The robot hangs from wire mesh by fingers like this one, two to a gripper, each on its own servo. Eight a year.

Datum: servo shaft in the servo's top face, Z along the shaft, X along the finger, Y the way it closes. The boss ends at z = 3. A nylon horn lies at z = 5.5 to 7, 7 mm round at the shaft and 4.6 at x = 13.5, with a 1.6 mm screw there. An M2 × 6 screw enters the shaft, which ends at z = 6.

The opposing finger is on the same axis; its servo's top face is at z = 22, and the hubs share the space equally. A mesh wire runs square to the shaft over z = 11, so nothing at the tip may stand there.

Two hook prongs point to +Y from y = 3.8, at x = 47, z = −6.5 and 24.5. Their tenons are 4 × 4 × 5 mm, each with a 1.6 × 6 screw from behind. Proof, one at a time: 4 N across the finger at each prong, and 7 N at each along the finger, away from the shaft.

The wire over the middle forces a fork: a Y whose branches end in 8 mm knuckles, 31 mm apart, under the prongs. I print it in resin, lying on its back, so that the layers run along the fork and the mortises need no supports.

The hub is 14.6 mm across and starts at z = 4, 1 mm clear of the boss. It stops at z = 10.75, which leaves 0.5 mm to the other hub. Beyond x = 16 the stem ramps out to its full 10 mm width.

The horn lies in a pocket with 0.15 mm of play, so its arm carries the torque. The proof load across the finger makes 8 × 31 = 250 N mm at the horn's end hole; the one along it makes at most 7 × 15.5 = 110 N mm in each branch. Both give about 2 MPa.

The mortises are 4.2 mm square, leaving a 0.1 mm bond line. The finger is 7.6 mm thick there, so 2.2 mm remains under each sunk screw head and the screw bites 3.8 mm into the tenon.

CAD program (build123d, mm):

```python
"""Finger."""

import math
from build123d import *

HORN_HUB_D = 7
HORN_TOP = 7
HORN_L = 13.5
HORN_TIP_D = 4.6
SHAFT_SEAT, HORN_PILOT = 8.5, 4.2  # the seat of the shaft screw and the depth of the horn screw's pilot
FIT = 0.15
LEAD_IN = 0.4
M16_CLEAR = 1.8
M16_PILOT = 1.35
M16_HEAD = 3.4
M2_CLEAR = 2.2
M2_HEAD = 4.4
GRIP_GAP = 22
HUB_D, HUB_FACE, HUB_GAP = 14.6, 4, 0.5
STEM_L, STEM_T, STEM_W, RAMP_FROM, RAMP_TO = 30, 7.6, 10, 16, 23
FINGER_L, FORK_SPAN, FORK_ROOT, FORK_BLEND, BRANCH_W, KNUCKLE_D, FINGER_EDGE = 47, 31, 26.5, 8, 6.6, 8, 1.2
STEM_HOLE_X, STEM_HOLE_D = 22, 2.5
TENON_L = 5
TENON_W = 4
TENON_R = 1.2
BOND_LINE = 0.1
PRONG_SINK = 0.4
HUB_BACK = (GRIP_GAP - HUB_GAP) / 2
FORK_Z, STEM_BACK = HUB_FACE + STEM_W / 2, HUB_FACE + STEM_W
PRONG_SEATS = [Pos(FINGER_L, STEM_T / 2, FORK_Z + side * FORK_SPAN / 2) * Rot(-90, 0, 0) for side in (-1, 1)]
SWING_HUB_TOP = 12.6
FLIP = Rot(180, 0, 0)
UP = (Align.CENTER, Align.CENTER, Align.MIN)


def horn_outline(grow=0.0):
    return tapered_outline(HORN_HUB_D / 2 + grow, HORN_TIP_D / 2 + grow, HORN_L)


def tapered_outline(root, tip, length):
    """Two circles, at the origin and along X, and the tangents between them."""
    sin = (root - tip) / length
    cos = math.sqrt(1 - sin**2)
    with BuildSketch(mode=Mode.PRIVATE) as outline:
        with BuildLine():
            upper = Line((length + tip * sin, tip * cos), (root * sin, root * cos))
            lower = Line((root * sin, -root * cos), (length + tip * sin, -tip * cos))
            ThreePointArc(upper @ 1, (-root, 0), lower @ 0)
            ThreePointArc(lower @ 1, (length + tip, 0), upper @ 0)
        make_face()
    return outline.sketch


def horn_seat():
    """The seat of a horn in a link: the pocket with its lead-in, the shaft screw's counterbore and the horn screw's pilot."""
    with BuildPart(mode=Mode.PRIVATE) as seat:
        extrude(Pos(0, 0, HUB_FACE) * horn_outline(FIT), HORN_TOP - HUB_FACE)
        loft([Pos(0, 0, HUB_FACE) * horn_outline(FIT + LEAD_IN), Pos(0, 0, HUB_FACE + LEAD_IN) * horn_outline(FIT)])
        with Locations((0, 0, HORN_TOP)):
            Cylinder(M2_CLEAR / 2, SHAFT_SEAT - HORN_TOP, align=UP)
        with Locations((0, 0, SHAFT_SEAT)):
            Cylinder(M2_HEAD / 2, SWING_HUB_TOP - SHAFT_SEAT, align=UP)
        with Locations((HORN_L, 0, HORN_TOP)):
            Cylinder(M16_PILOT / 2, HORN_PILOT, align=UP)
    return seat.part


with BuildPart() as finger:
    # Y-shaped fork
    with BuildSketch(Plane.XZ.shift_origin((0, 0, FORK_Z))) as fork:
        Rectangle(STEM_L, STEM_W, align=(Align.MIN, Align.CENTER))
        for side in (-1, 1):
            branch = Vector(FINGER_L - FORK_ROOT, side * FORK_SPAN / 2)
            with Locations(Vector(FORK_ROOT, 0) + branch / 2):
                SlotCenterToCenter(branch.length, BRANCH_W, rotation=math.degrees(math.atan2(branch.Y, branch.X)))
            with Locations((FINGER_L, side * FORK_SPAN / 2)):
                Circle(KNUCKLE_D / 2)
        fillet(fork.vertices().filter_by_position(Axis.X, FORK_ROOT, STEM_L), FORK_BLEND)
    extrude(amount=STEM_T / 2, both=True)
    rims = [edge for face in finger.faces().filter_by(Axis.Y) for edge in face.edges()]
    fillet([edge for edge in rims if edge.center().X > STEM_L], FINGER_EDGE)
    # Hub and tapered stem
    extrude(Pos(0, 0, HUB_FACE) * tapered_outline(HUB_D / 2, STEM_T / 2, FORK_ROOT), STEM_W)
    # Relief for the hub of the other finger
    with BuildSketch(Plane.XZ):
        Polygon((-HUB_D, HUB_BACK), (RAMP_FROM, HUB_BACK), (RAMP_TO, STEM_BACK), (-HUB_D, STEM_BACK), align=None)
    extrude(amount=HUB_D, both=True, mode=Mode.SUBTRACT)
    add(horn_seat(), mode=Mode.SUBTRACT)
    with Locations((STEM_HOLE_X, 0, HUB_FACE)):
        Cylinder(STEM_HOLE_D / 2, STEM_W, align=UP, mode=Mode.SUBTRACT)
    # Mortises and screw holes for the prongs
    for seat in PRONG_SEATS:
        with BuildSketch(Plane(seat)):
            RectangleRounded(TENON_W + 2 * BOND_LINE, TENON_W + 2 * BOND_LINE, TENON_R + BOND_LINE)
        extrude(amount=-TENON_L, mode=Mode.SUBTRACT)
    with Locations(*[seat * Pos(0, 0, -STEM_T) * FLIP for seat in PRONG_SEATS]):
        CounterBoreHole(M16_CLEAR / 2, M16_HEAD / 2, PRONG_SINK, STEM_T)

result = finger.part
```
